A small indoor robot carries each driven wheel on forked arms. This part is the hinge between a fork and the hub that swings in it.

- Datum: the fork's inboard face. Its cheeks span 0 to 6.8 mm and 33.2 to 40 mm, with 10 mm bores.
- Between them, two plain polymer bushes of 10 mm bore, each 7 mm long, span 7 to 14 mm and 26 to 33 mm.
- It must turn with the fork and run in the bushes. A 3 mm cross hole through the inboard cheek, 3.4 mm from the datum, is there to lock it.
- A tyre runs 4 mm outboard of the fork. The part goes in from inboard.
- Load: 540 N across it when a wheel is blocked. The wheel's middle stands 45 mm outboard of the fork's middle, so its 114 N at the floor also twists the hub with 5.1 N m, which two such pins share. Swing: about 7 degrees one way and 5 the other.
- Dry indoor use, wet-wiped floors.
- 2,400 a year.

The tyre leaves 4 mm outboard, so the head goes inboard and the far end finishes flush at 40 mm. I turn the pin from 12 mm free-cutting steel bar: the bar itself is the head, 2.5 mm thick, and only the journal is cut.

The journal is 9.96 mm, which slides through the 10 mm bores and runs in the bushes. Shared evenly, the load would put 270 N on each bush, but the twist loads one more than the other. Their middles lie 19 mm apart, so if this pin took the whole 5.1 N m, one bush would bear all 540 N. That acts about 7 mm from the middle of the nearer cheek, which takes 540 × 26.1 / 33.2 = 425 N: 3.0 N m on a 9.96 mm section is 31 MPa. The bush sees 540 / (10 × 7) = 8 MPa. The bores set the diameter, and both stresses are low.

The head bears on the fork and fixes the depth, which brings the 3 mm cross hole in line 3.4 mm from the shoulder. That hole lies within the cheek, where the pin hardly bends. A 0.6 mm chamfer leads the end through the bushes. The pin is blackened, which adds almost nothing to the journal.

The model, in build123d:

```python
"""Pivot pin."""

from build123d import *

ARM_W = 40
HANGER_W = 24
BUSH_BORE = 10
BUSH_FLANGE = (18, 1)
END_PLAY = 0.2
SHAFT_D = 12
CROSS_PIN_D = 3


def outline(points):
    """A polygon to add to the open sketch; a third number rounds that corner."""
    with BuildSketch(mode=Mode.PRIVATE) as shape:
        with BuildLine():
            Polyline(*[p[:2] for p in points], close=True)
        make_face()
        for p in points:
            if len(p) > 2 and p[2] > 0:
                fillet(shape.vertices().sort_by_distance((p[0], p[1], 0))[0], p[2])
    return shape.sketch


def turned(points):
    """The solid that an outline (radius, height) sweeps about Z."""
    with BuildPart(mode=Mode.PRIVATE) as body:
        with BuildSketch(Plane.XZ):
            add(outline(points))
        revolve(axis=Axis.Z)
    return body.part


def rod(d, start, end, d_end=None):
    """A pin or, with d_end, a drafted boss, from one point to another."""
    way = Vector(end) - Vector(start)
    plane = Plane(start, z_dir=way)
    return Solid.make_cone(d / 2, d_end / 2, way.length, plane) if d_end else Solid.make_cylinder(d / 2, way.length, plane)


FORK_GAP = HANGER_W + 2 * (BUSH_FLANGE[1] + END_PLAY)
CROSS_PIN_X = (ARM_W + FORK_GAP) / 4  # the middle of an arm's cheek
PIN_D, PIN_HEAD, PIN_LEAD, PIN_HOLE = BUSH_BORE - 0.04, 2.5, 0.6, ARM_W / 2 - CROSS_PIN_X  # the cross hole lies so far from the shoulder

with BuildPart() as pin:
    add(turned([(0, -PIN_HEAD), (SHAFT_D / 2, -PIN_HEAD), (SHAFT_D / 2, 0), (PIN_D / 2, 0), (PIN_D / 2, ARM_W - PIN_LEAD), (PIN_D / 2 - PIN_LEAD, ARM_W), (0, ARM_W)]))
    add(rod(CROSS_PIN_D, (0, -SHAFT_D, PIN_HOLE), (0, SHAFT_D, PIN_HOLE)), mode=Mode.SUBTRACT)

result = pin.part
```
